Needed: the underside of a quadcopter's front arm, which also stands the aircraft on the floor. Datum: arm hinge x 0, z up from the pod's underside, in mm.
- The floor is at z -29.
- Arm: a channel open below, 7.5 wide inside, with a round pod of inner radius 8.5 at x 72. Its rim lies at z 4.3 as far as x 22.3, and at z 0 from x 27.2. A solid neck and the gate for the wires take up the channel as far as x 4.3. The pod's wall has gaps for this part: 4.5 round up to z 4.2 under each of the four screw bosses, and at x 79.8 one of 7.2 x 8.2 up to z 4.3, widened to 10.2 round up to z 1.
- Screws of 1.2 from below at x 15 and 37.5, and at four bosses with undersides at z 4.2, 10.4 from the pod's axis at ±47° and ±146.5°.
- Motor: 7.0 x 20, axis z 4.9, front face x 62.7; pinion radius 1.74 ahead of it; needs air.
- Rotor bush: 4.0 x 1.6, from z 1.6. Gear teeth start at z 6.1.
- Lamp: 3 mm, shining down at x 25.
- One leg may take the whole 109 g aircraft, dropped 1 m.
- 100,000 a year.

The drop decides the shape: about 1.1 J can arrive through one leg. I put the leg under the pod's outer wall, at x 79.8, as a hollow tube of 7 x 8 mm with 1.1 mm walls and a closed foot. It runs on up past the floor of the cover into a ring 5.4 mm high, and webs join that ring to all four pod screws. Without them the knock would go into a flat 1 mm plate. The ring stays 0.7 mm under the gear teeth, has a gap for the pinion, and fits the pod with 0.1 mm of play, so it also centres the bush.

It is moulded in ABS, with the leg cored from above. Two cradles bored to 6.94 mm hold the motor from below, and the front one runs into the ring. Four oval holes let air in, and a sleeve in the slope takes the lamp.

The part in CadQuery (millimetres):

```python
"""Front arm cover."""

import math
import cadquery as cq

WALL = 1.0
DRAFT = math.tan(math.radians(1))
FINE_DRAFT = math.tan(math.radians(0.7))  # arms, bosses and ribs
SMALL_CLEAR = 1.4
SMALL_BORE = 2.4
SMALL_HEAD = 1.0
LEAD = 0.3
FRONT_Z = 29.0
ARM_LENGTH = 72.0
ARM_W = 9.5
ROOT_Z = 4.3
ARM_UNDER = [(-10, ROOT_Z), (22.3, ROOT_Z), (27.2, 0), (95, 0)]
WIRE_GATE = 4.2
POD_R = 9.5
EAR_R = 10.4
EAR_ANGLES = (47, -47, 146.5, -146.5)
EAR_D = 4.3
EAR_H = 4.2
ARM_SCREWS = [(15.0, ROOT_Z), (37.5, 0.0)]
UNDER_VENTS = (52.0, 58.8)
ARM_VENT = (3.0, 1.6)
ARM_VENT_Y = 1.9
LED_X, LED_SEAT = 25.0, 6.0
LEG_X, LEG_SIZE, LEG_CORNER, LOBE_R = ARM_LENGTH + 7.8, (7.0, 8.0), 1.9, 5.0
COVER_GAP = 0.1
LEG_WALL, LEG_ROOT_H, SPIGOT_H = 1.1, 5.4, 2.8
MOTOR_D = 7.0
MOTOR_L = 20.0
MOTOR_X = ARM_LENGTH - 9.3
MOTOR_Z = 4.9
CRADLES, CRADLE_D = (45.0, 60.5), MOTOR_D - 0.06
SHAFT_D = 1.5
BUSH_SEAT = 3.95
BUSH_L = 1.6
LOWER_BUSH_Z = 1.6
BUSH_BOSS_D = 6.0


def box_plan(x0, x1, y0, y1):
    return [(x0, y0), (x1, y0), (x1, y1), (x0, y1)]


def polar(r, angle, x=0.0):
    return x + r * math.cos(math.radians(angle)), r * math.sin(math.radians(angle))


def ring(plan, inset=0.0):
    """The corners of an anticlockwise outline, moved inward by inset."""
    corners = []
    for before, p, after in zip(plan[-1:] + plan, plan, plan[1:] + plan[:1]):
        a = cq.Vector(p[0] - before[0], p[1] - before[1]).normalized()
        b = cq.Vector(after[0] - p[0], after[1] - p[1]).normalized()
        move = inset / (1 + a.dot(b))
        corners.append((p[0] - (a.y + b.y) * move, p[1] + (a.x + b.x) * move))
    return corners


def stack(plan, *levels):
    """An outline lofted through (z, inset) levels."""
    wires = [
        cq.Wire.makePolygon([cq.Vector(x, y, z) for x, y in ring(plan, inset)], close=True)
        for z, inset in levels
    ]
    return cq.Workplane(obj=cq.Solid.makeLoft(wires, True))


def drafted(plan, z0, z1, at, slope):
    """True to its outline at height `at`, and drawn in by slope for each mm above that."""
    return stack(plan, *((z, slope * (z - at)) for z in (z0, z1)))


def rib(x0, x1, y0, y1, tip, root):
    """A rib of these sizes at its tip, thicker toward its root."""
    return drafted(box_plan(x0, x1, y0, y1), root, tip, tip, FINE_DRAFT)


def boss(at, d, tip, root, slope=FINE_DRAFT):
    """A boss or core pin of diameter d at its tip, thicker toward its root."""
    height = abs(root - tip)
    return cq.Workplane(
        obj=cq.Solid.makeCone(
            d / 2, d / 2 + slope * height, height, cq.Vector(*at, tip), cq.Vector(0, 0, math.copysign(1, root - tip))
        )
    )


def rod(at, d, z0, z1):
    return cq.Workplane("XY", origin=(*at, z0)).circle(d / 2).extrude(z1 - z0)


def lead_in(at, d, mouth, size=LEAD):
    """The chamfer at the mouth of a bore that runs down from there."""
    return cq.Workplane(
        obj=cq.Solid.makeCone(
            d / 2 + size + 0.1, d / 2 - 0.1, size + 0.2, cq.Vector(*at, mouth + 0.1), cq.Vector(0, 0, -1)
        )
    )


def block(x0, x1, y0, y1, z0, z1):
    return cq.Workplane("XY", origin=(x0, y0, z0)).box(x1 - x0, y1 - y0, z1 - z0, centered=False)


def screw_seat(at, z, clear, bore):
    """Counterbore up to the seat at z, and the clearance hole above it."""
    return boss(at, bore, z, z - 12).union(boss(at, clear - 0.05, z + 4, z - 1, DRAFT))


CAM_R = ARM_W / 2
EARS = [polar(EAR_R, a, ARM_LENGTH) for a in EAR_ANGLES]


def under_arm(lift=0.0):
    profile = [(-30, -45), (110, -45), (110, 0), *reversed(ARM_UNDER[1:-1]), (-30, ROOT_Z)]
    return cq.Workplane("XZ", origin=(0, 40, 0)).polyline(ring(profile, -lift)).close().extrude(80)


def leg_plan():
    a, b, c = LEG_SIZE[0] / 2, LEG_SIZE[1] / 2, LEG_CORNER
    return [(LEG_X + x, y) for x, y in ((a, c - b), (a, b - c), (a - c, b), (c - a, b), (-a, b - c), (-a, c - b), (c - a, -b), (a - c, -b))]


def leg_form(length, inset=0.0):
    plan, slim = leg_plan(), FINE_DRAFT * length
    if inset:
        return stack(plan, (inset - length, inset + slim), (6, inset - 6 * FINE_DRAFT))
    return stack(plan, (-length, slim + 0.6), (0.8 - length, slim), (0.5, 0))


def cover_seats():
    return [screw_seat(at, SMALL_HEAD, SMALL_CLEAR, SMALL_BORE) for at in EARS] + [screw_seat((x, 0), z + SMALL_HEAD, SMALL_CLEAR, SMALL_BORE) for x, z in ARM_SCREWS]


leg = FRONT_Z

pod, half = (ARM_LENGTH, 0), CAM_R - WALL - COVER_GAP


def around_pod(shape, angle):
    return shape.rotate((0, 0, 0), (0, 0, 1), angle).translate((*pod, 0))


fence = (
    boss((LEG_X, 0), 2 * LOBE_R - 0.2, EAR_H, 0.5, 1.5 * DRAFT)
    .cut(boss(pod, 2 * (POD_R + COVER_GAP), 0, EAR_H + 1))
    .cut(block(0, LEG_X + 1.6, -9, 9, 0, 9))
)

# centres the lower bush; above a long leg it is a deep ring that carries a knock to all four ears
r = POD_R - WALL - COVER_GAP
spigot = boss(pod, 2 * r - 0.1, LEG_ROOT_H, 0.5)
for angle in EAR_ANGLES:
    spigot = spigot.union(around_pod(rib(r - 0.5, EAR_R - 1.5, -1.1, 1.1, EAR_H - 0.1, 0.5), angle))
spigot = (
    spigot.cut(boss(pod, 2 * (r - LEG_WALL), 0, LEG_ROOT_H + 1))
    .union(drafted(leg_plan(), 0.5, EAR_H, 0.5, FINE_DRAFT))  # the leg runs on up through a gap in the pod's wall
    .cut(drafted(box_plan(55, ARM_LENGTH - 4, -3, 3), SPIGOT_H, 9, SPIGOT_H, -0.2))  # for the pinion
)

inner_ear_x = EARS[-1][0]
cover = (
    block(WIRE_GATE + 0.3, ARM_LENGTH + 0.3, -half, half, 0, 8)
    .union(rod(pod, 2 * r, 0, 8))
    .union(rod((LEG_X, 0), 2 * LOBE_R, 0, 8))
    # fills the corners between strip, disc and inner ears
    .union(block(inner_ear_x, inner_ear_x + 1, -half - 0.15, half + 0.15, 0, 8))
    .intersect(under_arm(WALL))
)
for x, z in ARM_SCREWS:
    cover = cover.union(boss((x, 0), SMALL_BORE + 2 * WALL, z + SMALL_HEAD + WALL, z + 0.5))
cover = cover.union(boss((LED_X, 0), 3 + 2 * WALL - 0.1, LED_SEAT, 0.5, 1.5 * DRAFT)).cut(under_arm())
for at, angle in zip(EARS, EAR_ANGLES):
    cover = cover.union(boss(at, EAR_D - 0.1, EAR_H, 0))
    cover = cover.union(around_pod(block(POD_R - 2, EAR_R, -1.3, 1.3, 0, WALL), angle))
cover = cover.union(boss(pod, BUSH_BOSS_D, LOWER_BUSH_Z + BUSH_L + 0.1, 0.5))
# the motor's cradles; the front one lies between the ears and runs into the spigot, and takes the gears' thrust
for x0, x1 in ((CRADLES[0] - 0.5, CRADLES[0] + 0.5), (MOTOR_X - 1.4, MOTOR_X + 1.6)):
    cover = cover.union(rib(x0, x1, -2.9, 2.9, SPIGOT_H, 0.5))
cover = cover.union(leg_form(leg)).union(fence).union(spigot)

motor = cq.Workplane("YZ", origin=(MOTOR_X - MOTOR_L, 0, MOTOR_Z)).circle(CRADLE_D / 2).extrude(MOTOR_L + 0.1)
cover = (
    cover.cut(motor)
    .cut(rod(pod, BUSH_SEAT, LOWER_BUSH_Z, 5))
    .cut(lead_in(pod, BUSH_SEAT, LOWER_BUSH_Z + BUSH_L + 0.1))
    .cut(rod(pod, SHAFT_D + 1, WALL, 5))
    .cut(rod((LED_X, 0), 3.1, -1, 8))
    .cut(leg_form(leg, LEG_WALL))
)
for seat in cover_seats():
    cover = cover.cut(seat)

vents = (
    cq.Workplane("XY", origin=(0, 0, -1))
    .pushPoints([(x, s * ARM_VENT_Y) for x in UNDER_VENTS for s in (1, -1)])
    .ellipse(ARM_VENT[0] / 2, ARM_VENT[1] / 2)
    .extrude(3)
)

result = cover.cut(vents)
```
